Six cable terminals in each meter socket are closed by a screw, 120,000 a year. The screw runs in an M14 x 1.5 thread through a cap 14 mm thick, whose underside is 22.5 above the terminal's floor. It pushes a loose plate, 17 across and 4 thick, onto the cable; the plate has a 6.6 mm hole, countersunk 1.2 deep underneath, and must swivel but never fall off. The plate has to travel from the floor up to the cap, for bare cables of 4.7 to 17.3 mm. Fitters tighten to 28 N m with an 8 mm (5/16 inch) hex key from the front, where the meter's flange later lies 66 above the floor.

The length follows from the travel. At 32 mm, a screw run right down still fills 13.5 of the cap's 14 mm of thread and ends just below its top. Backed fully off, it reaches 54.5 above the floor, well under the meter's flange.

C10C is soft enough to head the socket and spigot cold, roll the thread, and later stake the end. Zinc plating comes after the rolling and before the staking, as the plate is tinned.

At 28 N m the screw presses with about 28 / (0.2 x 0.014) = 10 kN. The weakest section is round the 10 mm deep socket, where the twist makes about 120 MPa of shear. The flat shoulder takes the thrust at about 115 MPa.

A 6.5 mm spigot passes through the plate and is spread into its countersink, flush with the underside. The plate then turns freely, does not grind the strands, and stops the screw from backing out of the cap.

The model, in CadQuery:

```python
"""Clamp screw. The shoulder bears on the pressure plate at z = 0."""

import math

import cadquery as cq

CLAMP_D = 14
CLAMP_L = 32
CLAMP_KEY = 8
CLAMP_SOCKET = 10
SPIGOT = 6.5
PLATE_T = 4
PLATE_SINK = 1.2
SPIGOT_L = PLATE_T + 0.5
staked = True

screw = (
    cq.Workplane("XY")
    .circle(CLAMP_D / 2)
    .extrude(CLAMP_L)
    .faces("|Z")
    .edges()
    .chamfer(0.8)
)

socket = (
    cq.Workplane("XY", origin=(0, 0, CLAMP_L))
    .polygon(6, CLAMP_KEY / math.cos(math.pi / 6))
    .extrude(-CLAMP_SOCKET)
)
screw = screw.cut(socket)

spigot = (
    cq.Workplane("XY")
    .circle(SPIGOT / 2)
    .extrude(-(PLATE_T if staked else SPIGOT_L))
)
screw = screw.union(spigot)

if staked:
    stake = (
        cq.Workplane("XZ", origin=(0, 0, -PLATE_T))
        .polyline([
            (0, 0),
            (SPIGOT / 2 + PLATE_SINK, 0),
            (SPIGOT / 2, PLATE_SINK),
            (0, PLATE_SINK),
        ])
        .close()
        .revolve(360, (0, 0, 0), (0, 1, 0))
    )
    screw = screw.union(stake)

result = screw
```
